Please design the housing of the overload valve for a 700 bar hand tool, 600 a year. It screws upright into a flat deck inside the oil reservoir and spills into that oil.

The port is M10 × 1, 12.5 mm deep, sealed on the deck by a copper washer 10.2 × 13.5 × 1 mm. The reservoir's wall is 10 mm from the valve's axis on one side, and there is 70 mm of height above the deck.

Inside goes a poppet 28 mm long with a 60° cone, 0.6 mm across at the tip. Its 7 mm flange has its upper face 4.5 mm from the tip. On that stands a spring of 8 mm diameter, 33.5 mm free length and 17 N/mm, which is 26.2 mm long at the right setting. An M10 × 20 screw with a lock nut presses on it. However far the screw is turned in, the poppet must still be able to lift.

At its setting the spring gives 7.3 mm × 17 N/mm = 124 N. To open at 70 MPa the seat must therefore be 1.77 mm², a hole of 1.5 mm.

The body is C45 hexagon bar, 14 mm across flats, turned from both ends. Its corners reach 8.1 mm from the axis, inside the 10 mm there is, and the bar's own flats take the spanner. Pressure on the washer's bore pulls with 5.7 kN; at the thread relief that is 109 MPa, so plain C45 will do.

The spring runs in an 8.5 mm bore, 41 mm deep, with the seat at its floor. A 3 mm cross hole just above the flange lets the oil out on both sides.

The safeguard is the length of the upper thread. The set screw's flat point (ISO 4026) is only 7 mm across, so it runs another 0.75 mm past the thread into the 8.5 mm bore. The poppet's end is 13.8 mm down, so with a thread of 13.4 mm the screw could reach 0.4 mm too far and clamp the valve shut. The thread therefore ends 12.4 mm down, run-out included. That halts the screw with 0.6 mm of lift left, and the valve then opens at about 900 bar instead of being blocked. The right setting needs the screw only 11.1 mm in. For that the thread must be full to 9.6 mm, which leaves 2.8 mm for the run-out, so it is cut with a bottoming tap.

The model, in OpenSCAD:

```openscad
// Overload body. Z = 0 is the hexagon's underside, which lies on the washer, 1 mm above the deck.

$fn = 96;

VENT_D = 3;
VALVE_AF = 14;
VALVE_THREAD = 10;
OVERLOAD_STUB = 12;
OVERLOAD_H = 47;
ORIFICE = 1.5;
SPILL_H = 12;
// diameter, depth, point angle
OVERLOAD_BORES = [[10, 12.4, 180], [8.5, 41, 180]];  // the thread, run-out included, ends before the screw can block the poppet
OVERLOAD_INLET = [3, 13, 118];
VALVE_RELIEF = [8.7, -2];  // root diameter, start; it ends at the hexagon

THREAD_CHAMFER = 0.6;
// The land of hexagon bar: its corners, chamfered at both ends to just inside the flats.
HEX_LAND_D = 1.16 * VALVE_AF;
HEX_CHAMFER = 0.09 * VALVE_AF;

eps = 0.01;

// The turned blank about Z, with its thread relief.
module turned() {
    rotate_extrude()
        polygon([
            [0, -OVERLOAD_STUB],
            [VALVE_THREAD / 2 - THREAD_CHAMFER, -OVERLOAD_STUB],
            [VALVE_THREAD / 2, -OVERLOAD_STUB + THREAD_CHAMFER],
            [VALVE_THREAD / 2, VALVE_RELIEF[1]],
            [VALVE_RELIEF[0] / 2, VALVE_RELIEF[1]],
            [VALVE_RELIEF[0] / 2, 0],
            [HEX_LAND_D / 2 - HEX_CHAMFER, 0],
            [HEX_LAND_D / 2, HEX_CHAMFER],
            [HEX_LAND_D / 2, OVERLOAD_H - HEX_CHAMFER],
            [HEX_LAND_D / 2 - HEX_CHAMFER, OVERLOAD_H],
            [0, OVERLOAD_H]
        ]);
}

// A stepped drilling, from the origin up along Z.
module drill(bores) {
    for (bore = bores) {
        r = bore[0] / 2;
        depth = bore[1];
        rotate_extrude()
            polygon([
                [0, -eps],
                [r, -eps],
                [r, depth],
                [0, depth + r * tan(90 - bore[2] / 2)]
            ]);
    }
}

// A hexagonal prism about Z.
module hexagon(across_flats) {
    translate([0, 0, -50])
        cylinder(h = 100, r = across_flats / sqrt(3), $fn = 6);
}

difference() {
    intersection() {
        turned();
        hexagon(VALVE_AF);
    }

    translate([0, 0, -OVERLOAD_STUB - eps])
        cylinder(h = OVERLOAD_STUB + OVERLOAD_H + 2 * eps, d = ORIFICE);

    translate([0, 0, OVERLOAD_H])
        mirror([0, 0, 1])
            drill(OVERLOAD_BORES);

    translate([0, 0, -OVERLOAD_STUB])
        drill([OVERLOAD_INLET]);

    translate([0, 0, SPILL_H])
        rotate([90, 0, 0])
            cylinder(h = 2 * VALVE_AF, d = VENT_D, center = true);
}
```
